The turning piece of a push-button encoder carries a contact wiper below and makes the clicks above. The shaft turns it, but must slide through without moving it.

Heights are from the base's rim, on which the piece turns; angles are from +x.

- Rim: 8.76 mm inside diameter. Housing bore above: 9.67 mm or more.
- Shaft: 3.95 mm round with flats 2.6 mm apart, full from −0.8 to +1.2 mm at rest; it moves down 0.5 mm. At most 2° of free turn.
- A 5.05 mm washer on the shaft comes down to +1.0 mm.
- Two sprung noses, 0.5 mm tip radius, press at 0° and 180°, 3.85 mm from the axis, about 1 N each. They rest with tips at +1.13 mm, 30 times a turn.
- Wiper: 0.12 mm strip against a face at −0.7 mm, with 0.85 mm holes at 3.2 mm radius, at 57°, 177° and 297°.
- Up to 20 mN·m; 15,000 cycles of one turn each way, greased.
- 3,000,000 a year; no slides in the mould.

Acetal slides well on the rim and under the noses, and it moulds in one straight pull, with ridges, hole and pegs all along the axis.

A flange 9.4 mm across and 0.9 mm thick rests on the rim with about 0.3 mm of overlap. The drive hole is 2.64 mm across its flats. The 0.04 mm of play lets the shaft slide and costs 1.5° of free turn.

The hole ends at +0.7 mm, where the shaft's full flats end when it is pressed. The same shallow recess, 5.5 mm across, leaves 0.3 mm under the washer.

Thirty ridges run from 3.4 to 4.3 mm radius. Their 38° flanks turn the nose force into torque, and 0.1 mm crest radii soften the passing. Valleys lie at 0° and 180°, where the noses rest.

Below, a hub with three bosses seats the wiper. Three 0.8 mm pegs are heat-staked over it, so no fastener is needed. A small flat in the rim keeps the gate's stub clear of the housing.

CAD program (FreeCAD, mm):

```python
"""Rotor. Heights are from the encoder's face on the circuit board: the base's rim, the brief's zero, lies at z = 3.2."""

import FreeCAD as App
import Part
from FreeCAD import Vector
from math import radians, tan

body_h = 6.4
joint_z = 3.2  # housing on base
lead_in = 0.2
bore_d = 4.0
peg_d = 0.8
peg_head_d = 1.5
peg_head_h = 0.15
shaft_d = 6.0
journal_d = bore_d - 0.05
drive_af = 2.6
drive_play = 0.04  # 1.5 degrees of free turn
rotor_d, rotor_z, hub_top, rotor_top = 9.4, 2.5, 3.9, 4.1
ring_room_d, boss_d, gate_flat = 5.5, 1.4, 0.25
detents, ridge_radii, flank, crest_r, valley_z = 30, (3.4, 4.3), 38, 0.1, 4.2
nose_r = sum(ridge_radii) / 2
apex_z = valley_z + nose_r * tan(radians(180 / detents)) * tan(radians(flank))
arms = 3
wiper_t = 0.12
hub_radii = (2.45, 2.9)
spoke_arc = (-104, -82)
wiper_peg_r, wiper_peg_angle = 3.2, sum(spoke_arc) / 2


def staked_peg(grip, staked):
    """A peg that hangs from z = 0 through a strip, with its head or with the length that forms it."""
    shank = Part.makeCylinder(peg_d / 2, grip, Vector(0, 0, -grip))
    if staked:
        end_d, end_h = peg_head_d, peg_head_h
    else:
        end_d, end_h = peg_d, peg_head_h * (peg_head_d / peg_d) ** 2
    end = Part.makeCylinder(end_d / 2, end_h, Vector(0, 0, -grip - end_h))
    return shank.fuse(end).removeSplitter()


def polar_array(shape, start, count):
    """Copies of a shape, evenly spaced about the z axis."""
    return [
        shape.rotated(Vector(0, 0, 0), Vector(0, 0, 1), start + i * 360 / count)
        for i in range(count)
    ]


staked = True

peg = staked_peg(wiper_t, staked)

rotor = Part.makeCylinder(rotor_d / 2, rotor_top - joint_z, Vector(0, 0, joint_z))

# the gate's stub stays clear of the housing
gate = Part.makeBox(
    2 * gate_flat, rotor_d, rotor_top, Vector(rotor_d / 2 - gate_flat, -rotor_d / 2, joint_z)
)
rotor = rotor.cut(gate)

# the wiper's seat
hub = Part.makeCylinder(hub_radii[1], joint_z - rotor_z, Vector(0, 0, rotor_z))
boss = Part.makeCylinder(boss_d / 2, joint_z - rotor_z, Vector(wiper_peg_r, 0, rotor_z))
seat = hub.multiFuse(polar_array(boss, wiper_peg_angle - 90, arms))
rotor = rotor.fuse(seat).removeSplitter()

ring_room = Part.makeCylinder(ring_room_d / 2, body_h, Vector(0, 0, hub_top))
drive_w = drive_af + drive_play
drive = Part.makeCylinder((journal_d + drive_play) / 2, rotor_top).common(
    Part.makeBox(drive_w, shaft_d, rotor_top, Vector(-drive_w / 2, -shaft_d / 2, 0))
)
rotor = rotor.cut(ring_room).cut(drive).removeSplitter()
drive_mouth = App.BoundBox(
    -bore_d / 2 - 0.1, -bore_d / 2 - 0.1, hub_top - 0.05,
    bore_d / 2 + 0.1, bore_d / 2 + 0.1, hub_top + 0.05,
)
rotor = rotor.makeChamfer(lead_in, [e for e in rotor.Edges if drive_mouth.isInside(e.BoundBox)])

half_w = (apex_z - rotor_top) / tan(radians(flank))
profile = Part.makePolygon([
    Vector(ridge_radii[0], -half_w, rotor_top),
    Vector(ridge_radii[0], half_w, rotor_top),
    Vector(ridge_radii[0], 0, apex_z),
    Vector(ridge_radii[0], -half_w, rotor_top),
])
ridge = Part.Face(profile).extrude(Vector(ridge_radii[1] - ridge_radii[0], 0, 0))
crest = max(ridge.Edges, key=lambda e: e.CenterOfMass.z)
ridge = ridge.makeFillet(crest_r, [crest])
ridges = polar_array(ridge, 180 / detents, detents)
rotor = rotor.multiFuse(ridges).removeSplitter()

pegs = polar_array(
    peg.translated(Vector(wiper_peg_r, 0, rotor_z)), wiper_peg_angle - 90, arms
)
rotor = rotor.multiFuse(pegs).removeSplitter()

result = rotor
Part.show(result)
```
